- The soft body of a robot hand's little finger or thumb. Air at 1.4 bar, 1.5 at most, curls it by up to 120 degrees.
- Datum: socket mouth z = 0, z toward the tip, y toward the back.
- It must enclose and hold:
  - a nylon sleeve of 7.9 mm radius about y = 0.5, flat at y = -7.4, ending at z = 48 but for a 2.4 mm tongue to z = 56.8, with slits across the back every 3 mm from z = 9 to 42;
  - three U-shaped 3 x 3 mm silicone light guides, legs at (±3.2, 4.9), (±5.4, -0.4) and (±6.9, -6.9);
  - a plug that starts at z = 44;
  - a tip plate on a sphere of 9 mm radius centred at z = 54.
- Root: a rigid cup with its rim at z = -1 and its floor at z = -5.5.
- Air enters by a 6 mm silicone tube that ends at z = 4.
- The next finger's centre is 20 mm away.
- Twenty a year.

Everything inside must bend with the body, so I pour it round the inserts in one cast: platinum silicone, Shore 00-50, 980% elongation at break. It bonds to the silicone guides and grips the cloth through its weave. The plug and the tip plate are printed resin, which can keep platinum silicone from curing where they touch. So I have both washed, fully cured and sealed with clear acrylic lacquer before the pour, and one of each tried first in a little of the rubber. The lacquer stays off the band where the plug is glued into the sleeve: that joint holds the plug against the air, and on lacquer it would be no stronger than the lacquer's own grip. There the glue covers the resin. Some glues stop the cure too, so the plug is tried with a piece of the cloth glued on. In the sleeve's two side notches the plug has neither cloth nor glue, so there it is lacquered.

The section is 18 mm wide and deep, which clears the next finger. It is round on the back and square on the palm side, where the lowest guides need the corners. The tip is a ball on the pad and keeps a square edge on the back.

A polished core leaves a 5.5 mm bore that ends in a half ball at z = 42, 2 mm before the plug. That leaves 1.05 mm to the top guide and 1.15 mm to the middle one. A narrower bore would stretch more for the same curl. The core's 6.1 mm shank forms the inlet tube's seat, with a shoulder at z = 4.

The skin stands 0.15 mm proud over each slit, where it stretches most. A lip covers the cup's rim.

The part in FreeCAD (millimetres):

```python
"""Silicone digit casting short."""

import math
import FreeCAD as App
import Part
from FreeCAD import Vector

SIDES = (1, -1)
DIGIT_R = 9
ROOT = 12  # length in the socket
SHORT = 63
BORE_D, BORE_SHORT_OF_TIP = 5.5, 21  # the air chamber fills the room between the guides, so that its wall stretches little
RIB_W, RIB_H = 2, 0.15  # the skin stands proud over each slit
SEAM_W, SEAM_H, SEAM_FIRST, SEAM_SHORT_OF_TIP = 1.2, 0.15, 7, 16  # where the mould's root and tip blocks meet its middle
CORNER_RUN = 4  # the square corners run out into the tip
CUP_R = 9.2
CUP_LOW = -9.6
CUP_CORNER_R = 1
CUP_FLOOR, CUP_RIM = -5.5, -1
CUP_KEYWAY = 1.6  # opens the two corner pockets to the rubber
STUB_START, STUB_END = -25, 4
STUB_SEAT = 6.1  # through the cup's floor and on into the rubber; it passes the chamber's core, and leaves room for the stub's adhesive
SLEEVE_T, SLEEVE_R, SLEEVE_Y, SLEEVE_CORNER_R = 0.2, 7.9, 0.5, 4  # cloth thickness
SLEEVE_SHORT_OF_TIP = 15
SLIT_W, SLIT_PITCH, SLIT_FIRST, SLIT_SHORT_OF_TIP = 0.6, 3, 9, 21
SLIT_END = 0.6  # past the round of the sleeve, into its flank
STRIP_W, STRIP_SHORT_OF_TIP = 2.4, 6.2
NOTCH_X, NOTCH_Y = 4.4, 1.5  # in the sleeve's last band, for the long guide's knees and the plug's ears
PLUG_SHORT_OF_TIP, PLUG_L = 19, 5.5  # a clear plug closes the sleeve's far end
PLUG_HOLES, PLUG_HOLE_D = [(side * 1.8, -4.4) for side in SIDES], 2
PEG_L = 0.6  # from both walls of a groove, under the guide's bow
HORN_T, HORN_REACH, HORN_TURN = 1, 2, 30  # two forks of the plug carry the long guide's bow by its shoulders
EAR_D, EAR_PROUD, EAR_AT = 1.4, 0.5, 4.3  # a pip on each side of the fingertip
GUIDE = 3
GUIDES = {"top": (3.2, 4.9), "middle": (5.4, -0.4), "bottom": (6.9, -6.9)}  # x and y of the legs
GUIDE_SHORT_OF_TIP = 15  # the two short guides
LEAN, LEAN_R, LEAN_SHORT_OF_TIP = 30, 12, 20  # the long guide's bow leans toward the back, over knees wide enough to keep its light in
PAD_D, PAD_T, PAD_LEAN = 11.5, 1, 45  # tip plate
STEM_W, HOOK_T, HOOK_GAP, HOOK_BARB = 2, 1.2, 0.6, 0.6
LAMP_H = 4.5  # the lamps: an LED or a photodiode behind each leg of a guide, standing in the cup from z = -12

ORIGIN = Vector(0, 0, 0)
X, Y, Z = Vector(1, 0, 0), Vector(0, 1, 0), Vector(0, 0, 1)


def line(start, end):
    return Part.LineSegment(start, end).toShape()


def arc(start, middle, end):
    return Part.Arc(start, middle, end).toShape()


def polygon(points):
    return Part.Face(Part.makePolygon(points + points[:1]))


def fillet_polyline(points, radius):
    """The edges of an open polyline with rounded corners."""
    edges, last = [], points[0]
    for before, corner, after in zip(points, points[1:], points[2:]):
        back, ahead = (before - corner).normalize(), (after - corner).normalize()
        half = back.getAngle(ahead) / 2
        start = corner + back * (radius / math.tan(half))
        end = corner + ahead * (radius / math.tan(half))
        middle = corner + (back + ahead).normalize() * (radius / math.sin(half) - radius)
        edges += [line(last, start), arc(start, middle, end)]
        last = end
    return edges + [line(last, points[-1])]


def cup_section():
    """Round on the back and square on the palm side, so that it fits its socket one way only."""
    r, low = CUP_R, CUP_LOW
    right, left = Vector(r, SLEEVE_Y, 0), Vector(-r, SLEEVE_Y, 0)
    edges = [arc(right, Vector(0, SLEEVE_Y + r, 0), left)]
    edges += fillet_polyline([left, Vector(-r, low, 0), Vector(r, low, 0), right], CUP_CORNER_R)
    return Part.Face(Part.Wire(edges))


def slit_heights(free):
    return range(SLIT_FIRST, free - SLIT_SHORT_OF_TIP + 1, SLIT_PITCH)


def sleeve_section(inset=0):
    """Three quarters of a ring round the guides' four upper legs, closed by two flanks and a flat strip inside the two lowest."""
    r = SLEEVE_R - inset
    reach, corner = r * math.sqrt(0.5), r * math.tan(math.radians(22.5))
    right, left = Vector(reach, SLEEVE_Y - reach, 0), Vector(-reach, SLEEVE_Y - reach, 0)
    edges = [arc(right, Vector(0, SLEEVE_Y + r, 0), left)]
    edges += fillet_polyline([left, Vector(-corner, SLEEVE_Y - r, 0), Vector(corner, SLEEVE_Y - r, 0), right],
                             SLEEVE_CORNER_R - inset)
    return Part.Face(Part.Wire(edges))


def make_sleeve(free):
    """Nylon cloth, slit from flank to flank over the back. It is bonded in the cup and round the plug, and its unbroken strip runs on to the tip plate"""
    low, far = SLEEVE_Y - SLIT_END * math.sqrt(2), DIGIT_R
    length = Vector(0, 0, free - SLEEVE_SHORT_OF_TIP - CUP_FLOOR)
    sleeve = sleeve_section().extrude(length).cut(sleeve_section(SLEEVE_T).extrude(length))
    sleeve.translate(Vector(0, 0, CUP_FLOOR))
    outline = [(0, low), (far, low - far), (far, far), (-far, far), (-far, low - far)]
    gaps = [polygon([Vector(x, y, z - SLIT_W / 2) for x, y in outline]).extrude(Vector(0, 0, SLIT_W))
            for z in slit_heights(free)]
    for x in (NOTCH_X, -NOTCH_X - far):
        gaps.append(Part.makeBox(far, 2 * far, PLUG_L, Vector(x, NOTCH_Y - 2 * far, free - PLUG_SHORT_OF_TIP)))
    for gap in gaps:
        sleeve = sleeve.cut(gap)
    strip = Part.makeBox(STRIP_W, SLEEVE_T, free - STRIP_SHORT_OF_TIP, Vector(-STRIP_W / 2, SLEEVE_Y - SLEEVE_R, 0))
    return sleeve.fuse(strip).removeSplitter()


def lean_place(free):
    """The plane of the long guide's bow: the origin at the bow's centre, Z toward its crown."""
    y = GUIDES["bottom"][1]
    knee = App.Placement(Vector(0, y + LEAN_R, free - LEAN_SHORT_OF_TIP), App.Rotation(X, -LEAN))
    return knee * App.Placement(Vector(0, -LEAN_R, 0), App.Rotation())


def guide_bar(level, free):
    """A bar along a guide's U. Both legs begin at the lamps' domes."""
    (x, y), start, leans = GUIDES[level], LAMP_H - ROOT, level == "bottom"
    top = free - LEAN_SHORT_OF_TIP if leans else free - GUIDE_SHORT_OF_TIP - x - GUIDE / 2
    place = lean_place(free) if leans else App.Placement(Vector(0, y, top), App.Rotation())
    half = GUIDE / 2
    inner, outer = x - half, x + half
    ring = Part.Face(Part.Wire([
        arc(Vector(outer, -half, 0), Vector(0, -half, outer), Vector(-outer, -half, 0)),
        line(Vector(-outer, -half, 0), Vector(-inner, -half, 0)),
        arc(Vector(-inner, -half, 0), Vector(0, -half, inner), Vector(inner, -half, 0)),
        line(Vector(inner, -half, 0), Vector(outer, -half, 0)),
    ]))
    bow = ring.extrude(Vector(0, GUIDE, 0)).transformed(place.toMatrix())
    legs = []
    for side in SIDES:
        left = side * x - half
        legs.append(Part.makeBox(GUIDE, GUIDE, top - start, Vector(left, y - half, start)))
        if leans:
            section = polygon([Vector(left, y - half, top), Vector(left + GUIDE, y - half, top),
                               Vector(left + GUIDE, y + half, top), Vector(left, y + half, top)])
            legs.append(section.revolve(Vector(0, y + LEAN_R, top), Vector(-1, 0, 0), LEAN))
    return bow.multiFuse(legs).removeSplitter()


def cup_hollow():
    """The sleeve's seat, and the pockets of the two lowest legs beside it."""
    x, y = GUIDES["bottom"]
    height = CUP_RIM - CUP_FLOOR
    seat = sleeve_section().extrude(Vector(0, 0, height)).translated(Vector(0, 0, CUP_FLOOR))
    pockets = []
    for side in SIDES:
        pockets.append(Part.makeBox(GUIDE, GUIDE, height, Vector(side * x - GUIDE / 2, y - GUIDE / 2, CUP_FLOOR)))
        keyway = Part.makeBox(CUP_KEYWAY, CUP_KEYWAY, height, Vector(-CUP_KEYWAY / 2, -CUP_KEYWAY / 2, CUP_FLOOR))
        keyway.rotate(ORIGIN, Z, 45)
        keyway.translate(Vector(side * (x - GUIDE / 2), y + GUIDE / 2, 0))
        pockets.append(keyway)
    return seat.multiFuse(pockets).removeSplitter()


def make_sleeve_plug(free):
    """Takes the air's end thrust into the cloth. The short guides' bows are pressed past the pegs in its two grooves and hang on them, and the long
    guide's bow is sprung over its two forks. Its ears lie in the mould and keep sleeve and guides straight, and the rubber rises through its holes."""
    low = free - PLUG_SHORT_OF_TIP
    near = GUIDES["bottom"][0] - GUIDE / 2 - HORN_T
    far, half = near + HORN_T + HORN_REACH, GUIDE / 2 + HORN_T
    section = polygon([Vector(near, -half, 0), Vector(far, -half, 0), Vector(far, half, 0), Vector(near, half, 0)])
    horn = section.revolve(ORIGIN, Vector(0, -1, 0), HORN_TURN).transformed(lean_place(free).toMatrix())
    body = sleeve_section(SLEEVE_T).extrude(Vector(0, 0, PLUG_L)).translated(Vector(0, 0, low))
    right_side = Part.makeBox(2 * DIGIT_R, 4 * DIGIT_R, 4 * DIGIT_R, Vector(0, -2 * DIGIT_R, low - DIGIT_R))
    right = body.fuse(horn).common(right_side)
    plug = right.fuse(right.mirror(ORIGIN, X)).removeSplitter()
    ear_end = DIGIT_R + EAR_PROUD
    ears = Part.makeCylinder(EAR_D / 2, 2 * ear_end, Vector(-ear_end, 0, low + EAR_AT), X)
    plug = plug.fuse(ears).removeSplitter()
    for x, y in PLUG_HOLES:
        plug = plug.cut(Part.makeCylinder(PLUG_HOLE_D / 2, PLUG_L, Vector(x, y, low)))
    for level in ("top", "middle"):
        x, y = GUIDES[level]
        width = GUIDE - 2 * PEG_L
        centre = Vector(0, y - width / 2, free - GUIDE_SHORT_OF_TIP - x - GUIDE / 2)
        plug = plug.cut(Part.makeCylinder(x, width, centre, Y))
    return plug


def tip_place(free):
    """The centre of the fingertip's ball, Z toward the middle of the pad."""
    return App.Placement(Vector(0, 0, free - DIGIT_R), App.Rotation(X, PAD_LEAN))


def make_tip_plate():
    """A cap flush with the pad. Its stem bears on 2 x 3 mm of the long guide, and two hooks keep the guide under it."""
    crown = tip_place(0).inverse().multVec(lean_place(0).multVec(Vector(0, 0, GUIDES["bottom"][0])))
    on_guide = App.Placement(crown, App.Rotation(X, PAD_LEAN - LEAN))
    inner, outer, face = GUIDE / 2 + HOOK_GAP, GUIDE / 2 + HOOK_GAP + HOOK_T, GUIDE / 2
    half = [(face, face), (face, face + HOOK_GAP), (inner, face + HOOK_GAP), (inner, -face), (face - HOOK_BARB, -face),
            (face - HOOK_BARB, -face - HOOK_T / 2), (inner, -face - HOOK_T), (outer, -face - HOOK_T), (outer, outer)]
    outline = half + [(-y, z) for y, z in reversed(half)]
    foot = on_guide.multVec(Vector(0, 0, inner))
    # the cap runs out past the skin, which trims it flush
    ball = Part.makeSphere(DIGIT_R - PAD_T).rotated(ORIGIN, X, 90)
    cap = Part.makeCylinder(PAD_D / 2, 2 * DIGIT_R).cut(ball)
    hooks = polygon([on_guide.multVec(Vector(-STEM_W / 2, y, z)) for y, z in outline]).extrude(Vector(STEM_W, 0, 0))
    stem = Part.makeBox(STEM_W, STEM_W, DIGIT_R - PAD_T / 2 - foot.z, Vector(-STEM_W / 2, foot.y - STEM_W / 2, foot.z))
    return cap.multiFuse([hooks, stem]).removeSplitter()


def digit_outside(free):
    """The skin. The tip is a ball on the palm side and keeps a square nail edge on the back; a lip covers the cup's rim."""
    ribs, seams = [(z, RIB_W, RIB_H) for z in slit_heights(free)], [(z, SEAM_W, SEAM_H) for z in (SEAM_FIRST, free - SEAM_SHORT_OF_TIP)]
    tip = free - DIGIT_R

    nail = Part.makeCylinder(DIGIT_R, DIGIT_R).rotated(ORIGIN, Z, -90)
    nail = nail.common(Part.makeCylinder(DIGIT_R, 2 * DIGIT_R, ORIGIN, Y))

    right, left = Vector(DIGIT_R, 0, 0), Vector(-DIGIT_R, 0, 0)
    half_disc = Part.Face(Part.Wire([arc(left, Vector(0, -DIGIT_R, 0), right), line(right, left)]))
    pad = half_disc.revolve(ORIGIN, Vector(-1, 0, 0), 90)

    last = Vector(DIGIT_R, 0, 0)
    edges = [line(Vector(DIGIT_R, 0, tip), Vector(0, 0, tip)), line(Vector(0, 0, tip), ORIGIN), line(ORIGIN, last)]
    for z, width, proud in sorted(ribs + seams):
        start, end = Vector(DIGIT_R, 0, z - width / 2), Vector(DIGIT_R, 0, z + width / 2)
        edges += [line(last, start), arc(start, Vector(DIGIT_R + proud, 0, z), end)]
        last = end
    edges.append(line(last, Vector(DIGIT_R, 0, tip)))
    profile = Part.Face(Part.Wire(edges))

    palm = profile.extrude(Vector(0, -DIGIT_R, 0))
    back = profile.revolve(ORIGIN, Z, 180)
    digit = palm.multiFuse([palm.mirror(ORIGIN, X), back]).removeSplitter()
    corner = polygon([Vector(DIGIT_R, 0, tip), Vector(DIGIT_R + CORNER_RUN, 0, tip - CORNER_RUN),
                      Vector(DIGIT_R + CORNER_RUN, 0, tip)])
    digit = digit.cut(corner.revolve(ORIGIN, Z, 360))
    digit = digit.multiFuse([nail.translated(Vector(0, 0, tip)), pad.translated(Vector(0, 0, tip))]).removeSplitter()
    lip = cup_section().extrude(Vector(0, 0, CUP_RIM))
    return digit.fuse(lip).removeSplitter()


def air_way(free):
    """What the polished core leaves: its shank forms the stub's seat, and the rest the air chamber, whose round end has no corner to split from."""
    seat, r, end = STUB_SEAT / 2, BORE_D / 2, free - BORE_SHORT_OF_TIP
    points = [Vector(x, 0, z) for x, z in
              [(0, end), (0, STUB_START), (seat, STUB_START), (seat, STUB_END), (r, STUB_END), (r, end - r)]]
    edges = [line(a, b) for a, b in zip(points, points[1:])]
    edges.append(arc(points[-1], Vector(r * math.sqrt(0.5), 0, end - r + r * math.sqrt(0.5)), points[0]))
    return Part.Face(Part.Wire(edges)).revolve(ORIGIN, Z, 360)


def digit_inserts(free):
    """What stands in the mould when a digit is poured, besides the root cup."""
    return [*(guide_bar(level, free) for level in GUIDES), make_sleeve(free),
            make_sleeve_plug(free), make_tip_plate().transformed(tip_place(free).toMatrix())]


def make_digit(free):
    """One pour of platinum silicone, Shore 00-50 with 980% elongation at break (Ecoflex 00-50), into the cup and round the core,
    the guides, the sleeve, its plug and the tip plate. Plug and plate are lacquered first, since bare printed resin can stop the cure."""
    digit = digit_outside(free).fuse(cup_hollow()).removeSplitter()
    for room in (air_way(free), *digit_inserts(free)):
        digit = digit.cut(room)
    return digit.removeSplitter()


result = make_digit(SHORT)
Part.show(result)
```
